Design the wiper that keeps dust and fine chips out of a rail carriage. It sits on the flat outer face of an end cap, 26.3 wide and from about z 0.5 to 10. Datum: that face on the middle plane, level with the carriage's top; z toward the rail.

The rail is 12 wide, top at z 5, edges chamfered 0.3, with side grooves of 1.19 radius centred at y ±6.45, z 7.25. All these faces need wiping, at up to 2 m/s and 60 °C, in grease. Drag may not exceed 0.5 N.

A steel plate 0.3 thick lies in the wiper's back: 25.2 wide, z 1.0 to 9.5, 0.9 clear of the rail, with 1.2 holes at y ±9.8, z 8.3. Screw heads, 2.8 wide and 0.9 high, must seat on it at y ±6.5, z 2.9; their shanks are M1.6. The wiper must not stand higher than the heads. A 2 mm nozzle enters at z 2.5. 400,000 are needed yearly.

The lip has to follow a grooved rail yet drag little, so it must be thin and soft. I choose TPU of about 75 Shore A, injection moulded onto the steel plate. It flows into the 0.6 mm layer over the plate and through the plate's holes, which key it.

The lip is 0.25 mm thick and leans outward at 35°, so that its edge meets dirt first. It overlaps the rail by 0.08 mm, grooves included. A relief 0.3 mm deep, ending 1.1 mm from the rail, frees it to bend. Drag is still to be measured.

The whole seal is 0.9 mm thick, 0.3 mm below the tops of the screw heads. Openings of 3 mm let the 2.8 mm heads through to the steel; seated on the soft material, they would work loose. At 26.2 mm it stays just inside the cap's width. The front edges are rounded 0.2 mm.

The model, in CadQuery:

```python
"""End seal."""

import math

import cadquery as cq

HEIGHT = 10
RAIL_W, RAIL_TOP, RAIL_FOOT = 12, 5, 13  # heights count from the carriage's top
RAIL_EDGE = 0.3  # chamfers of the rail's top
OIL_D, OIL_Z = 2, 2.5  # oil port in each end
BALL_D = 2.381
BALL_Y = 6.45
BALL_Z = RAIL_TOP + 2.25  # level with the rail's grooves
RACEWAYS = [(-BALL_Y, BALL_Z), (BALL_Y, BALL_Z)]
RECESS = 0.5
EDGE, ROOT_R = 0.2, 0.5
CAP_CHAMFER = 0.5
SEAL_T, SEAL_W = 0.9, 26.2
RELIEF_GAP, RELIEF_DEPTH = 1.1, 0.3  # the groove behind the lip ends this far from the rail
LIP_T, LIP_RAKE, WIPE = 0.3, 35, 0.08  # the lip's end, its lean and its interference with the rail
INSERT_T, INSERT_COVER, INSERT_GAP = 0.3, 0.5, 0.9  # the plate, the rim round it, its gap to the rail
INSERT_ROOT, INSERT_HOLE, HEAD_ROOM = 1.5, 1.7, 3
KEY_Y, KEY_Z, KEY_D = 9.8, 8.3, 1.2  # holes that key the seal to the plate's legs
INSERT_CORNERS = [(SEAL_W / 2 - INSERT_COVER, RECESS + INSERT_COVER, ROOT_R),  # (y, z, radius) of one half
                  (SEAL_W / 2 - INSERT_COVER, HEIGHT - INSERT_COVER, ROOT_R),
                  (RAIL_W / 2 + INSERT_GAP, HEIGHT - INSERT_COVER, ROOT_R),
                  (RAIL_W / 2 + INSERT_GAP, RAIL_TOP - INSERT_GAP, INSERT_ROOT)]
SCREW_Y = 6.5
SCREW_Z = 2.9
SCREWS = [(-SCREW_Y, SCREW_Z), (SCREW_Y, SCREW_Z)]


def end_holes(plane, screw_hole, depth):
    """The oil port and the two screw holes through a seal."""
    return (
        plane.moveTo(0, OIL_Z).circle(OIL_D / 2)
        .pushPoints(SCREWS).circle(screw_hole / 2)
        .extrude(depth)
    )


def make_seal_plate():
    points = [(0, RAIL_TOP - INSERT_GAP), (0, RECESS + INSERT_COVER)] + [c[:2] for c in INSERT_CORNERS]
    plate = (
        cq.Workplane("YZ")
        .polyline(points).close()
        .moveTo(KEY_Y, KEY_Z).circle(KEY_D / 2)
        .extrude(INSERT_T)
    )
    for y, z, radius in INSERT_CORNERS:
        plate = plate.edges(cq.selectors.NearestToPointSelector((INSERT_T / 2, y, z))).fillet(radius)
    plate = plate.mirror("XZ", union=True)
    return plate.cut(end_holes(cq.Workplane("YZ"), INSERT_HOLE, INSERT_T))


def rail_outline(gap):
    """Corners of the rail's section, grown by the gap."""
    side, top, foot = RAIL_W / 2 + gap, RAIL_TOP - gap, RAIL_FOOT + gap
    edge = RAIL_EDGE + gap * (2 - math.sqrt(2))
    return [(-side + edge, top), (side - edge, top), (side, top + edge),
            (side, foot), (-side, foot), (-side, top + edge)]


def lip_flare(gap):
    """A face of the lip: so far off a mini rail 12 at the seal's front, and widening toward the cap."""
    spread = SEAL_T * math.tan(math.radians(LIP_RAKE))
    flare = (
        cq.Workplane("YZ", origin=(SEAL_T, 0, 0))
        .polyline(rail_outline(gap)).close()
        .workplane(offset=-SEAL_T)
        .polyline(rail_outline(gap + spread)).close()
        .loft(ruled=True)
    )
    radius = BALL_D / 2 - gap
    for y, z in RACEWAYS:
        flare = flare.cut(cq.Workplane(obj=cq.Solid.makeCone(
            radius, radius - spread, SEAL_T, cq.Vector(SEAL_T, y, z), cq.Vector(-1, 0, 0))))
    return flare


front = cq.Workplane("YZ", origin=(SEAL_T, 0, 0))
seal = (
    cq.Workplane("XY", origin=(0, 0, RECESS))
    .box(SEAL_T, SEAL_W, HEIGHT - RECESS, centered=(False, True, False))
    .edges("|X and >Z").chamfer(CAP_CHAMFER)
    .faces(">X").edges().fillet(EDGE)
)

# groove that frees the lip
groove = (
    front.center(0, RAIL_TOP - RELIEF_GAP + HEIGHT / 2)
    .rect(RAIL_W + 2 * RELIEF_GAP, HEIGHT)
    .extrude(-RELIEF_DEPTH)
    .cut(lip_flare(LIP_T - WIPE))
)
seal = seal.cut(groove).cut(lip_flare(-WIPE)).cut(make_seal_plate())

for hole, depth in ((INSERT_HOLE, SEAL_T), (HEAD_ROOM, SEAL_T - INSERT_T)):  # the heads seat on the plate
    seal = seal.cut(end_holes(front, hole, -depth))

result = seal
```
